Each pole of a 1,600 A draw-out breaker needs a conductor from its fixed contacts, through the case's 8 mm rear wall, to a spring-loaded finger cluster in the cradle; that makes 12,000 a year. Measured from the wall's inner face and the middle of its 60.9 x 15.9 mm opening, the contact plane lies 17 mm ahead, with 3 mm thick pads to be brazed on, 56 x 15 at mid-height and 19 x 11 centred 14.5 up; an arc runner's M3 screws sit 17 to either side, 14.5 up, and the wall's M6 screws 18 to either side, 18 down. The cluster grips a 15 mm thick bar 32 mm behind the datum and must keep its full grip for the first 6 mm of withdrawal, with 46 mm of room behind; closed contacts press with 600 N toward the wall, and a short circuit pushes sideways with about 1.1 kN.

Copper carries the current in one piece from pads to cluster, without a joint that could heat up. The bar of 60 x 15 mm runs at 1,600 / 900 = 1.8 A/mm².

At its front stands a head, 14 mm thick and 47 high. It bears on the inside of the wall, which therefore takes the contact force, and offers room for both pads and all four screws. The main pad sits straight in front of the bar, so the current takes the shortest way.

Cut from a solid block, about half of the copper would become chips. I forge the shape, with 3° of draft on the sides, and mill the faces that matter. The M6 and M3 holes are tapped right through the head.

The bar ends 43 mm behind the wall's inner face. It keeps its full thickness up to 38 mm, 6 mm past the cluster's contact line, and then tapers by 1.3 mm on each face to spread the fingers as it enters. Silver plating keeps the sliding contact free of oxide.

The part in CadQuery (millimetres):

```python
"""Upper terminal. y runs to the rear and z up; the wall's inner face lies at y = 264, the middle of its opening at x = 0, z = 239."""

from math import radians, tan
import cadquery as cq

SIDES = (-1, 1)
FORGE_DRAFT = 3
CASE_BACK = 272
UPPER_Z = 239
STUB_W, BAR_T, STUB_TIP = 60, 15, 307
STUB_NOSE = [(5, BAR_T / 2), (0.3, BAR_T / 2 - 1.3), (0, 0)]  # lead-in: back from the tip, up from the middle
TERMINAL_SCREW_X, TERMINAL_SCREW_DROP = 18, 18
RUNNER_SCREWS = [(s * 17, 253.5) for s in SIDES]
PAD_FACE = 247
UPPER_HEAD = (PAD_FACE + 3, CASE_BACK - 8, UPPER_Z - 26, 260)

face, back, bottom, top = UPPER_HEAD

# Side view: the head with the copper bar running out of it
nose = [(STUB_TIP - short, high) for short, high in STUB_NOSE]
side_view = [
    (face, bottom),
    (back, bottom),
    (back, UPPER_Z - BAR_T / 2),
    *[(y, UPPER_Z - high) for y, high in nose],
    *[(y, UPPER_Z + high) for y, high in nose[-2::-1]],
    (back, UPPER_Z + BAR_T / 2),
    (back, top),
    (face, top),
]
terminal = cq.Workplane("YZ").polyline(side_view).close().extrude(STUB_W, both=True)

# Trims the bar to its width, with draft from the flash line at UPPER_Z
narrow = STUB_W / 2 - 45 * tan(radians(FORGE_DRAFT))
forged_edges = (
    cq.Workplane("XZ")
    .polyline([
        (narrow, UPPER_Z - 45),
        (STUB_W / 2, UPPER_Z),
        (narrow, UPPER_Z + 45),
        (-narrow, UPPER_Z + 45),
        (-STUB_W / 2, UPPER_Z),
        (-narrow, UPPER_Z - 45),
    ])
    .close()
    .extrude(-500)
)
terminal = terminal.intersect(forged_edges)

# The head is screwed to the inside of the case
head_face = cq.Workplane("XZ", origin=(0, face, 0))
terminal_screws = (
    head_face
    .pushPoints([(s * TERMINAL_SCREW_X, UPPER_Z - TERMINAL_SCREW_DROP) for s in SIDES])
    .circle(6 / 2)
    .extrude(face - back)
)
runner_screws = head_face.pushPoints(RUNNER_SCREWS).circle(3 / 2).extrude(face - back)

result = terminal.cut(terminal_screws).cut(runner_screws)
```
